- Keeps water, 1 m deep, out of a plug where the cable enters.
- Cable: round rubber sheath, any size from 17.5 to 34 mm. The fitter has a knife.
- Pocket: 49.4 mm bore, slightly narrower at the bottom, 9 mm deep; its floor has a 39 mm opening.
- A hard ring, 48.8 mm outside and 39 mm inside, enters the pocket by 1 mm when loose and by up to 3 mm when tight. It presses with about 300 N.
- The pocket should be sealed even while that ring is loose.
- Fitters work in poor light and shouldn't have to check which way round it goes.
- Outdoor use, replaceable; 30,000 a year.

No single soft ring closes from 34 to 17.5 mm under 2 mm of squeeze. The seal is therefore split into a rim for the pocket and a thin lip for the cable, compression moulded in 40 Shore A EPDM.

The rim is 8 mm long and 4 mm thick. The hard ring shortens it, by 25% at most. A rounded bead round its middle is about 0.7 mm tight in the pocket and seals there before any squeeze.

The lip is 3 mm thick with a 16 mm bore. Grooves at 19.5, 23, 26, 29 and 32 mm guide the knife; the fitter cuts to the largest bore at least 1 mm under his cable. The lip then stretches and grips by itself. The grooves are on both faces and leave 1.5 mm between them. Everything is symmetrical, so it fits either way round.

The model, in CadQuery:

```python
"""Cable seal. A rim that the hard ring squeezes, round a lip with a cutting groove at each further bore. It fits either way round."""

import cadquery as cq

WALL = 3
NECK_END_R = 27.7
SEAL_L = 8
SEAL_RIM_R = 20.6
SEAL_BEAD_H, SEAL_BEAD_W = 1, 2.4  # round the rim; it seals in the pocket even with the hard ring loose
SEAL_BORES = (16, 19.5, 23, 26, 29, 32)  # cut out to the largest that is 1 or more under the cable; the lip dishes and grips by its stretch
SEAL_LIP_T, SEAL_WEB, SEAL_GROOVE_W = 3, 1.5, 0.8
POCKET_R = NECK_END_R - WALL


def ring(*corners):
    """A solid turned about Z from (r, z) corners; a third number rounds that corner."""
    points = [corner[:2] for corner in corners]
    section = cq.Sketch().polygon(points + points[:1])
    for r, z, *radius in corners:
        if radius:
            section.reset().vertices(cq.selectors.NearestToPointSelector((r, z, 0))).fillet(*radius)
    return cq.Workplane("XZ").placeSketch(section.reset()).revolve(360, (0, 0, 0), (0, 1, 0))


outer_r, front, back = POCKET_R - 0.1, (SEAL_L - SEAL_LIP_T) / 2, (SEAL_L + SEAL_LIP_T) / 2
groove = (SEAL_LIP_T - SEAL_WEB) / 2
seal = ring((SEAL_RIM_R, 0, 0.5), (outer_r, 0, 0.5), (outer_r, (SEAL_L - SEAL_BEAD_W) / 2), (outer_r + SEAL_BEAD_H, SEAL_L / 2, 0.8),
            (outer_r, (SEAL_L + SEAL_BEAD_W) / 2), (outer_r, SEAL_L, 0.5), (SEAL_RIM_R, SEAL_L, 0.5), (SEAL_RIM_R, back, 0.8),
            (SEAL_BORES[0] / 2, back, 1), (SEAL_BORES[0] / 2, front, 1), (SEAL_RIM_R, front, 0.8))
for bore in SEAL_BORES[1:]:
    for z, depth in ((front, groove), (back, -groove)):
        seal = seal.cut(ring(((bore - SEAL_GROOVE_W) / 2, z), ((bore + SEAL_GROOVE_W) / 2, z), (bore / 2, z + depth)))

result = seal
```
